- Joins a sloping brace to a level arm that carries an air cabinet behind a lifter's upright. One is needed on each side.
- Datum: the arm's underside, z = 0; y runs back from the lifter's middle.
- The arm is 20 mm wide and runs from y = 173 to 500, where a leg stands.
- The brace is a 50 mm square tube. Its axis climbs at 45° from y = 63, z = -390 and ends at y = 360, z = -93. Its inner side lies under the arm.
- On one side, an M5 screw with a 9.5 mm head sits 3 mm inward of the brace at y = 417, z = -63 and must stay within reach of a key from outside.
- Load: about 150 N down on each side, jolts included, near y = 500, since a battery box stands on the rear of the cabinet's roof.
- Yearly need: 300.

The brace ends below the arm, so something has to bridge the gap. A flat plate can stand under the arm and lap the brace's side, with long welds at both. I cut it from 3 mm S235, thin enough to weld to light tube.

The top edge runs 105 mm under the arm, from y = 350 to 455, and stays clear of the leg. The front edge slants with the brace, so the plate overlaps it for about 175 mm. Between the two, 150 N acting some 180 mm off the lap makes 27 N m, which gives about 5 MPa on a section of 105 x 3 mm, so stiffness and weld length matter more than strength.

A 14 mm hole in front of the M5 screw lets its head and key through. Two more of the same size follow below it, and the plate runs on to z = -345. Both sides use the same blank. Corners are rounded to 4 mm.

The part in FreeCAD (millimetres):

```python
"""Gusset, drawn flat: the program's x and y are the brief's y and z, and its z is the plate's thickness."""

import FreeCAD as App
import Part
from FreeCAD import Vector

UP = Vector(0, 0, 1)
GUSSET_T = 3
GUSSET = [(350, 0), (455, 0), (455, -220), (410, -345), (335, -345), (250, -235), (350, -110)]  # y, and z under the arm
GUSSET_HOLES = [(417, -63 - 60 * k) for k in range(3)]  # the top one clears the M5 screw's head and its key


def through(part, d, points):
    """Holes along z through the part in hand."""
    return part.cut([Part.makeCylinder(d / 2, 400, Vector(x, y, -200)) for x, y in points])


corners = GUSSET
thickness = GUSSET_T
radius = 4
holes = [(14, GUSSET_HOLES)]

outline = Part.makePolygon([Vector(x, y, 0) for x, y in corners + corners[:1]])
part = Part.Face(outline).extrude(UP * thickness)
part = part.makeFillet(radius, [e for e in part.Edges if e.BoundBox.ZLength > thickness / 2])
for d, centres in holes:
    part = through(part, d, centres)

result = part
Part.show(result)
```
